When a battery clicks into its bay on a wearable robot, splashes must be kept from the contacts beneath it, and the pack must not rattle on its latches. The pack's flat underside is 62 × 98 mm with R8 corners and a 1 mm chamfer round its edge; latched, it lies 3.6 mm above the bay's floor, and a hard push takes it 1 mm deeper. A contact block of 20 × 8 mm stands on the floor, centred 33 mm from the middle along the length. A carer pushes the pack in by hand, several times a day, and 250 of these seals are needed a year.

The seal has to be soft, because the gap closes from 3.6 to 2.6 mm when the pack is pushed home. Closed-cell foam 5 mm thick is squeezed by 28% when latched and by 48% at the deepest point, so it never goes solid. I expect about 20 N at rest. That is easy for a hand, and enough to press the latches against their catches.

The ring is 60 × 96 mm outside. It lies 1 mm inside the pack's outline, so that it bears on the flat face and not on the chamfer. It is 3 mm wide: a wider ring would raise the force in proportion. The inside, 54 × 90 mm, leaves 8 mm to the contact block.

It is cut from self-adhesive sheet and stuck to the bay's floor, where it stays when the pack comes out. A worn one is peeled off and replaced.

The part in CadQuery (millimetres):

```python
"""Bay seal."""

import cadquery as cq

BATTERY = (62, 98, 35)
BATTERY_CORNER = 8
BATTERY_LEAD_IN = 1
BAY_SEAL_T = 5
BAY_SEAL_W = 3


def battery_block(inset):
    return (
        cq.Workplane("XY")
        .rect(BATTERY[0] - 2 * inset, BATTERY[1] - 2 * inset)
        .extrude(BAY_SEAL_T)
        .edges("|Z")
        .fillet(BATTERY_CORNER - inset)
    )


seal = battery_block(BATTERY_LEAD_IN).cut(battery_block(BATTERY_LEAD_IN + BAY_SEAL_W))

result = seal
```
